Two plain hinges in an animatronic figure, one for the jaw and one for the tail's tip, each need a fixed middle piece that the hinge pin runs through.

- Pin: 15.8 mm diameter, must slide in by hand after the frame is welded and painted.
- On each side a bronze flange, 28 mm in diameter, turns against the end of this part. The flanges' faces are 64 mm apart, centred on the jaw's beam but 6 mm above the middle of the tail's.
- The part becomes one with a steel beam that it crosses at right angles: a 40 mm square tube at the jaw, a 30 mm one at the tail, both with 2 mm walls. The beams are drilled to suit.
- Load: up to 500 N across the pin, shared by both ends; swing up to about 35°.
- Under a roof, greased at assembly.
- 60 a year; one design for both places.

This is a plain tube turned from bright bar: 22 mm outside, 16 mm bore, 63.4 mm long. The length leaves 0.3 mm at each bronze flange, enough to turn freely without a loose jaw. The bore gives the pin 0.2 mm. A coat of paint 0.08 mm thick would take 0.16 mm of that, and weld shrinkage can take the rest, so the bore is reamed to 16 mm again after welding, and the bore and both end faces are masked before painting.

S355 is chosen because the sleeve is welded through both walls of its beam. In the 30 mm beam the longer end stands out 22.7 mm; with 250 N there the bending stress is 250 × 22.7 / 753 = 8 MPa, so the 3 mm wall is ample. Passing through both walls, it also holds the pin square to the beam better than a ring on one wall could.

The ends are faced square, since they are the thrust faces, and have 0.5 mm chamfers.

The part in CadQuery (millimetres):

```python
"""Hinge sleeve, along z from one end face at z = 0; the middle between the bronze flanges is at z = 31.7."""

import cadquery as cq

KNUCKLE = 34
PIN_D = 16
BUSH_D = 22
BUSH_FLANGE = 2
END_PLAY = 0.3

result = (
    cq.Workplane("XY")
    .circle(BUSH_D / 2)
    .extrude(2 * (KNUCKLE - BUSH_FLANGE - END_PLAY))
    .edges("%CIRCLE")
    .chamfer(0.5)
    .faces(">Z")
    .workplane()
    .hole(PIN_D)
)
```
